The push handle of a small cart stands on two poles, each made of two lengths of tube. This part ends a tube so that it can be joined to the deck or to the next tube.

- Tube: stainless steel, 19 mm outside, 1.2 mm wall, cut square.
- Joint: an M6 stud on the tube's axis, reaching up to 17.5 mm into this part; the mating face is flat, either the deck or another of these parts.
- The joint should look continuous with the tube.
- Load: 50 N of push at the handle, 590 mm above the lowest joint, shared by two poles: 14.7 Nm each.
- It must not turn in the tube while the stud is tightened.
- Indoor use, wiped with cleaner.
- 9,000 a year.

A round part with a centred thread, needed in thousands, comes straight off a bar lathe. Aluminium 6061 resists indoor cleaning and holds an M6 thread well at this depth.

A collar of the tube's own 19 mm, 2 mm thick, covers the cut end and forms the joint face. Under 14.7 Nm the joint tries to tip over the collar's edge, 9.1 mm from the axis, which puts about 1.6 kN on the stud, or 80 MPa in an M6 thread.

The shank reaches 38 mm into the tube, so the bending passes over a long lever and not at the tube's rim. It is 16.2 mm across over the knurl, and bonded into the degreased tube with a gap-filling epoxy, which grips the knurl and stops it turning; its end tapers to lead it in. A press can't be relied on: with a usual ±0.1 mm on the tube's outside and on its wall, the bore runs from 16.3 to 16.9 mm, so a shank of 16.68 mm, a press in the nominal 16.6 mm, may be 0.22 mm loose and turn, or 0.38 mm too big to go in. At 16.2 mm it enters the tightest bore with 0.1 mm to spare. In the widest bore it can sit 0.35 mm off centre, so collar and tube must lie in one vee block until the epoxy has set, or the joint will show a step.

The thread runs 21 mm from the collar, more than the stud needs. Beyond it the 5 mm drilling goes right through, so chips and trapped air can leave.

The model, in CadQuery:

```python
"""Pole plug."""

import cadquery as cq

TUBE_D = 19
TUBE_WALL = 1.2
TUBE_BORE = TUBE_D - 2 * TUBE_WALL
PLUG_COLLAR, PLUG_L, PLUG_TAP = 2, 40, 21
SHANK_D = TUBE_BORE - 0.4  # over the knurl; enters the tightest bore, and epoxy fills the gap

PLUG_PROFILE = [(TUBE_D / 2 - 0.4, 0), (TUBE_D / 2, 0.4), (TUBE_D / 2, PLUG_COLLAR), (SHANK_D / 2, PLUG_COLLAR), (SHANK_D / 2, PLUG_L - 1.5), (SHANK_D / 2 - 0.3, PLUG_L)]

result = (
    cq.Workplane("XZ")
    .polyline([(6 / 2, 0), *PLUG_PROFILE, (5 / 2, PLUG_L), (5 / 2, PLUG_TAP), (6 / 2, PLUG_TAP)])
    .close()
    .revolve(360, (0, 0, 0), (0, 1, 0))
)
```
